The moving hand of a robot's wrist swings 115° each way in a fork 84 mm wide whose throat lies 55 mm behind the swing axis and slopes back at 36° from 20 mm above and below it, with these edges rounded to 20 mm. Taking the crossing of that axis with the tool axis as datum, it is driven by a reducer of 56 mm, with six M5 threads on a 24 mm circle and a 5 mm dowel 21 mm above the axis, whose face is 37 mm to one side; a hollow trunnion with a 34 mm pilot and four M4 screws on a 42 mm circle joins it 40 mm to the other. It houses a 40 mm square motor reaching from 55 mm ahead to 35 mm behind, whose lead leaves along its side and out through the trunnion, and carries a 78 mm flange with a 60 mm spigot and eight M4 screws on a 70 mm circle at 57 mm ahead. The drive gives 57 N m at peak; 400 pieces a year, indoors.

A motor room open only at the front is easily cored, so I cast this body in A356 and mill four sides. Light metal matters here, at the end of a long arm.

Across the fork it is a barrel of 98 mm diameter and 80 mm width, which clears the throat by 6 mm and the fork by 2 mm a side. A round neck of 78 mm runs forward to the flange. The motor's pocket is 48 mm square and ends 38 mm behind the axis. Beside it a channel 18 wide lets the motor slide in with its lead attached.

The reducer's screws can't be reached from outside. The trunnion's 34 mm bore therefore runs on across the pocket into the opposite wall, and leaves 8 mm under their heads. Both seats are cut true to a small hole on the axis.

A lug on the barrel and the top of the neck have slots for setting the zero of both axes. The lug's corner stands 55.4 mm from the swing axis, so at the end of the upward swing it comes within about 1.7 mm of the throat. The neck passes the throat's rounded edges by about 3.3 mm at either end of the swing, but closes in faster: some 4° further it would strike, and the lug some 8° further. So the swing must not be widened, even without the lug.

CAD program (CadQuery, mm):

```python
"""Wrist body."""

import math
import cadquery as cq

LEAD_IN = 0.5  # the chamfer of every seat
ZERO_D = 6  # the pin or bar by which each axis is zeroed
HEAD_R = 55
FAR_FLOOR = 54
J5_OUT = -37
J5_OUT_D = 56
J5_OUT_HEAD = -29
TRUNNION_PILOT = 34
TRUNNION_END = FAR_FLOOR + 3
WRIST_R, WRIST_HALF, WRIST_END, J6_D = 49, 40, 57, 78
POCKET, POCKET_END, LEAD_CHANNEL = 48, -38, (18, 30)  # the J6 motor's outlet and lead pass along a cored channel: wide, its floor from the axis
J5_MARK, J5_LUG = 42, (14, 12)  # a lug on the wrist comes up level with the far cheek's rim: its angle; wide, long
J6_MOTOR_X = 55
J6_SPIGOT = 60
J6_SEAT = 65
J6_ZERO = (J6_D / 2 - 3, WRIST_END - 10, WRIST_END)  # the slot's floor, start and end


def polar(r, angle):
    return r * math.cos(math.radians(angle)), r * math.sin(math.radians(angle))


def sunk(mouths, profile):
    """Revolves a profile of (radius, depth) at each point of a workplane, along its normal."""
    tool = cq.Workplane("XZ").polyline(profile).close().revolve(360, (0, 0), (0, 1)).val()
    return mouths.eachpoint(lambda at: tool.moved(at), True)


def bore(mouth, d, depth):
    """A seat from its mouth, with a lead-in."""
    r = d / 2
    return sunk(mouth.pushPoints([(0, 0)]), [(0, 0), (r + LEAD_IN, 0), (r, LEAD_IN), (r, depth), (0, depth)])


def tapped(mouths, d, pitch, depth):
    """A blind thread is drilled three pitches deeper, and ends in the drill's point."""
    r, core, end = d / 2, (d - pitch) / 2, depth + 3 * pitch
    point = end + core * math.tan(math.radians(20))
    return sunk(mouths, [(0, 0), (r, 0), (r, depth), (core, depth), (core, end), (0, point)])


def wrist_lug():
    """The lug of the J5 zero slot. Its front runs down to the barrel, for the mould."""
    wide, long = J5_LUG
    x, z = polar(HEAD_R, J5_MARK)
    dx, dz = polar(wide / 2, J5_MARK + 90)
    low, high = (x - dx, z - dz), (x + dx, z + dz)
    return (
        cq.Workplane("XZ", origin=(0, WRIST_HALF, 0))
        .polyline([(high[0] - 8, 0), (low[0] + 1, 0), low, high, (high[0] - 8, high[1] - 8)])
        .close()
        .extrude(long)
    )


def wrist_body():
    return (
        cq.Workplane("XZ")
        .circle(WRIST_R)
        .extrude(WRIST_HALF, both=True)
        .union(cq.Workplane("YZ").circle(J6_D / 2).extrude(WRIST_END))
        .union(wrist_lug())
    )


def wrist_room():
    pocket = (
        cq.Workplane("YZ", origin=(POCKET_END, 0, 0))
        .rect(POCKET, POCKET)
        .extrude(WRIST_END + 10 - POCKET_END)
        .edges("|X")
        .fillet(10.5)
        .faces("<X")
        .edges()
        .fillet(2.5)
    )
    channel = (
        cq.Workplane("YZ")
        .center(LEAD_CHANNEL[1] / 2, 0)
        .rect(LEAD_CHANNEL[1], LEAD_CHANNEL[0])
        .extrude(WRIST_END + 10)
        .edges("|X")
        .fillet(4)
    )
    return pocket.union(channel)


j6_face = cq.Workplane("ZY", origin=(WRIST_END, 0, 0))
j5_face = cq.Workplane("ZX", origin=(0, -WRIST_HALF, 0))
trunnion_face = cq.Workplane("XZ", origin=(0, WRIST_HALF, 0))

wrist = wrist_body().cut(wrist_room())
wrist = wrist.cut(bore(j6_face, J6_SPIGOT, WRIST_END - (J6_MOTOR_X - 1)))
wrist = wrist.cut(bore(j5_face, J5_OUT_D, J5_OUT + WRIST_HALF))
wrist = wrist.cut(bore(trunnion_face, TRUNNION_PILOT, WRIST_HALF - J5_OUT_HEAD))

# J5 output: clearance for six M5 screws, and the datum hole to which both of the wrist's pilots are cut true
j5_seat = cq.Workplane("XZ", origin=(0, J5_OUT_HEAD, 0))
wrist = wrist.cut(j5_seat.polarArray(12, 0, 360, 6).circle(5.5 / 2).extrude(J5_OUT_HEAD - J5_OUT))
wrist = wrist.cut(j5_seat.circle(10 / 2).extrude(J5_OUT_HEAD - J5_OUT))

# M4 threads for the trunnion and for the J6 case
wrist = wrist.cut(
    tapped(trunnion_face.polarArray(21, 45, 360, 4), 4, 0.7, 25 - (TRUNNION_END - WRIST_HALF) + 2)
)
wrist = wrist.cut(
    tapped(j6_face.polarArray(35, 22.5, 360, 8), 4, 0.7, 25 - (J6_SEAT + 8 - WRIST_END) + 2)
)

# J5 dowel
dowel = cq.Workplane("ZX", origin=(0, J5_OUT, 0)).pushPoints([(21, 0)])
wrist = wrist.cut(
    sunk(dowel, [(0, 0), (2.5, 0), (2.5, 6), (0, 6 + 2.5 * math.tan(math.radians(20)))])
)

# J5 zero slot, through the rim of the lug
slot_in, slot_out = HEAD_R - 4, HEAD_R + 3 + 2 * ZERO_D / 2 + ZERO_D / 2 - ZERO_D / 2
wrist = wrist.cut(
    trunnion_face.pushPoints([polar((slot_in + slot_out) / 2, J5_MARK)])
    .slot2D(slot_out - slot_in, ZERO_D, J5_MARK)
    .extrude(J5_LUG[1] - 2)
)

# J6 zero slot
floor, start, end = J6_ZERO
wrist = wrist.cut(
    cq.Workplane("XY", origin=((start + end) / 2, 0, floor))
    .slot2D(end - start + ZERO_D, ZERO_D)
    .extrude(ZERO_D)
)

result = wrist
```
